- Job: carries a bench gripper and holds the underside of its base plate 71 mm above the table.
- The plate has a central ring on its underside, 64 mm across and 4 mm high, with four M4 threads on a 50 mm circle, at 45 degrees to the main axes. The threads open at the ring's lower face.
- Mass carried: 1.4 kg, its centre up to 5 mm off the axis.
- Worst load: an object of 0.3 kg resting on the gripper's rim, 173 mm from the axis. It must not tip.
- The plate's own feet hang 12 mm below it, from 97 mm off the axis outward.
- On one side the heads of the servo bracket's four screws hang 1.7 mm below the plate. They slide in slots to tension the belt, and come as near as 41 mm to the axis.
- It is taken off now and then, with a hexagon key.
- Dry laboratory bench; five a year.

Tipping sets the diameter. With 0.3 kg at 173 mm and 1.4 kg acting 5 mm off centre, the edge must lie at least (0.3 × 173 + 1.4 × 5) / 1.7 = 35 mm from the axis. I make the stand 80 mm across, which leaves 39 mm inside the rounded lower edge and stays well clear of the plate's feet. It clears the servo bracket's screws by 1 mm at their innermost, so it can't be made wider at the top.

Five a year suits powder-printed nylon. The stand is a tube with a 2.5 mm wall, open below, under a 4 mm roof. A recess 64.4 mm across and 4 mm deep takes the plate's ring, so the ring centres the stand and the screws only clamp. Its mouth is chamfered.

Four 4.5 mm holes take the M4 screws. Their heads sit inside, where a long key reaches them through the open bottom. The roof has a 34 mm hole in its middle.

The part in FreeCAD (millimetres):

```python
"""Stand."""

import FreeCAD as App
import Part
from FreeCAD import Vector

M4_CLEAR = 4.5
LEAD_IN = 0.4
STAND_D, STAND_H, STAND_WALL, STAND_ROOF = 80, 71, 2.5, 4
STAND_SCREW_R = 25
SPIGOT_D, SPIGOT_H = 64, 4


def circles(part, d):
    return [e for e in part.Edges if isinstance(e.Curve, Part.Circle) and abs(2 * e.Curve.Radius - d) < 0.001]


part = Part.makeCylinder(STAND_D / 2, STAND_H)
part = part.makeFillet(1, [min(circles(part, STAND_D), key=lambda e: e.CenterOfMass.z)])
part = part.cut(Part.makeCylinder(STAND_D / 2 - STAND_WALL, STAND_H - SPIGOT_H - STAND_ROOF))
part = part.cut(Part.makeCylinder(SPIGOT_D / 2 + 0.2, SPIGOT_H, Vector(0, 0, STAND_H - SPIGOT_H)))
part = part.cut(Part.makeCylinder(STAND_SCREW_R - 8, STAND_H))
screw_hole = Part.makeCylinder(M4_CLEAR / 2, STAND_H, Vector(STAND_SCREW_R, 0, 0))
for angle in (45, 135, 225, 315):
    part = part.cut(screw_hole.rotated(Vector(0, 0, 0), Vector(0, 0, 1), angle))
part = part.makeChamfer(LEAD_IN, [max(circles(part, SPIGOT_D + 0.4), key=lambda e: e.CenterOfMass.z)])

result = part
Part.show(result)
```
